- Upper dust cover over the right drive wheel of a robotic vacuum. It also stops the wheel's arm at the top of its swing.
- Datum: middle of the wheel, on its axle. The tyre is 66 mm across and 17 mm wide.
- Stands on chassis walls 9.8 mm above the datum; the top frame's underside is at 32.1 mm and will back it. The frame has an opening of 21 by 36 mm over the tyre.
- Screw pillars for 2.9 mm screws: 70.6 mm ahead and 22.5 mm inboard; 44.4 mm behind and 3.5 mm inboard.
- The arm's gear case lies 9.5 to 25.5 mm outboard, its top 20 mm above the datum over the axle. It presses up with 6 N at rest, more in knocks.
- Motor inside: centred 48.7 mm ahead, reaching 27.3 mm inboard. A microswitch that senses the arm's drop is inside too: 11.5 to 24.3 mm inboard, 15.6 to 28.4 mm ahead and up to 18.1 mm above the datum. Leads leave inboard, 38 to 62 mm and 12 to 21 mm ahead.
- Keep clear: the bumper, beyond 23.5 mm outboard and 49 mm ahead; a spring anchor, 21.7 mm outboard and 37.5 mm behind; its spring, 5.5 mm thick, which runs forward from there to 51 mm ahead, centred 26.5 mm above the datum.
- 60,000 a year.

The tyre's top is at 33 mm and the frame is at 32.1 mm, so a closed roof can't fit. I let the tyre stand in a roof opening of about 19 by 34 mm and close the roof round it.

The hood is a moulded PC-ABS shell with 2.4 mm walls, tough enough for the arm's knocks. In plan it is an L: wide in front for the motor, narrower behind. A rib hangs from the roof over the gear case and ends at 20 mm, where the case meets it. The roof lies against the top frame, so the knock passes on and the roof needn't carry it in bending.

Two outer corners are cut away, for the bumper's travel and the spring's anchor. They stay open from foot to roof, so some dust can pass there. The leads leave through two notches in the foot of the inner wall, so they lie in place before the hood comes down. The notches' sides lean 3.5 degrees, which lets the mould's halves shut there without a slide. Two lugs take the screws.

The part in CadQuery (millimetres):

```python
"""Right wheel hood, in the robot's axes: the origin is on the floor under the robot's middle, the nose points to -y and the robot's left is +x.

The brief's datum, the middle of the right wheel, is at (-116.5, 0, 33).
"""

import math
import cadquery as cq

DRAFT = 0.6  # degrees, on the faces along a pull; the roof opening and the screw holes, only a wall deep, are straight
SHUT_DRAFT = 3.5  # degrees, on an edge from which the halves of a mould shut on each other
CLEAR = 3.2
COVE = 1.2  # radius of the inside corners between walls, about half a wall
FRAME_LOW = 65.1
WHEEL_R = 33
WHEEL_W = 17
WHEEL_X = 116.5
CASE_X = 126
SPRING_X = 138.2
HOOD_Z, HOOD_WALL, HOOD_X, HOOD_Y, HOOD_SCREWS = 42.8, 2.4, (84.5, 103.3, 146.6), (-66.6, -10, 40.2), [(94, -70.6), (113, 44.4)]


def block(x0, x1, y0, y1, z0, z1, draft=DRAFT):
    """A block of the given size at z0, narrowing toward z1; a negative draft widens it."""
    w, l, h = x1 - x0, y1 - y0, abs(z1 - z0)
    inset = h * math.tan(math.radians(draft))
    root = cq.Plane(origin=((x0 + x1) / 2, (y0 + y1) / 2, z0), xDir=(1, 0, 0), normal=(0, -math.copysign(1, z1 - z0), 0))
    return cq.Workplane(root).wedge(w, h, l, inset, inset, w - inset, l - inset, centered=(True, False, True))


def screw_tab(at, r, y, root_r):
    """A band drawn round the screw's circle and a larger one at y, in the hood's wall."""
    x, way = at[0], math.copysign(1, at[1] - y)
    sin = (root_r - r) / abs(at[1] - y)
    cos = math.sqrt(1 - sin ** 2)
    return (
        cq.Workplane("XY", origin=(0, 0, HOOD_Z))
        .moveTo(x + way * root_r * cos, y + way * root_r * sin)
        .lineTo(x + way * r * cos, at[1] + way * r * sin)
        .threePointArc((x, at[1] + way * r), (x - way * r * cos, at[1] + way * r * sin))
        .lineTo(x - way * root_r * cos, y + way * root_r * sin)
        .threePointArc((x, y - way * root_r), (x + way * root_r * cos, y + way * root_r * sin))
        .close()
        .extrude(HOOD_WALL, taper=DRAFT)
    )


def hood_body(t=0):
    """The wheel's hood, or with t the room in it."""
    (x0, x1, x2), (y0, y1, y2) = HOOD_X, HOOD_Y
    plan = (
        cq.Sketch()
        .polygon([(x0 + t, y0 + t), (x2 - t, y0 + t), (x2 - t, y2 - t), (x1 + t, y2 - t), (x1 + t, y1 - t), (x0 + t, y1 - t), (x0 + t, y0 + t)])
        .vertices("<X or >X or >Y")
        .fillet(COVE + 0.5 + HOOD_WALL - t)
        .reset()
        .vertices(cq.selectors.NearestToPointSelector((x1 + t, y1 - t, 0)))
        .fillet(COVE + t)
        .reset()
    )
    return (
        cq.Workplane("XY", origin=(0, 0, HOOD_Z))
        .placeSketch(plan)
        .extrude(FRAME_LOW - t - HOOD_Z, taper=DRAFT)
        .faces(">Z")
        .edges()
        .fillet(COVE + HOOD_WALL - t)
    )


def hood_corners():
    """The hood's outer corners are cut away: the front one leaves the bumper its travel, and the rear one clears the spring's anchor."""
    return [block(x, 150, y0, y1, HOOD_Z, FRAME_LOW, draft=-SHUT_DRAFT) for x, y0, y1 in ((140, HOOD_Y[0] - 2, -49), (SPRING_X - 5.2, 26.5, 50))]


def hood_notches():
    """The ways out for the motor's and the switch's leads."""
    return [block(HOOD_X[0] - 1, HOOD_X[0] + 4, y0, y1, HOOD_Z, z, draft=SHUT_DRAFT) for y0, y1, z in ((-61.5, -38.5, 53), (-20.4, -12.6, 51))]


def make_left_wheel_hood():
    """The upper half of the wheel's dust cover, in the robot's own axes. The chassis is the lower half, and the top frame backs its roof."""
    (y0, _, y2), top = HOOD_Y, FRAME_LOW
    hood = hood_body()
    for at, y in zip(HOOD_SCREWS, (y0 + 1, y2 - 1)):
        hood = hood.union(screw_tab(at, 3.6, y, 5))
    hood = hood.cut(hood_body(HOOD_WALL))
    hood = hood.union(block(CASE_X + 3, CASE_X + 5.4, 0, 12, top - 1, WHEEL_R + 19.98))  # stops the wheel arm

    roof_opening = (
        cq.Workplane("XY", origin=(WHEEL_X + 0.3, 0, top - HOOD_WALL))
        .rect(WHEEL_W + 2.4, 34)
        .extrude(HOOD_WALL)
        .edges("|Z")
        .fillet(3)
    )
    screw_holes = cq.Workplane("XY", origin=(0, 0, HOOD_Z)).pushPoints(HOOD_SCREWS).circle(CLEAR / 2).extrude(HOOD_WALL)
    for tool in [roof_opening, *hood_corners(), *hood_notches(), screw_holes]:
        hood = hood.cut(tool)
    return hood


result = make_left_wheel_hood().mirror("YZ")
```
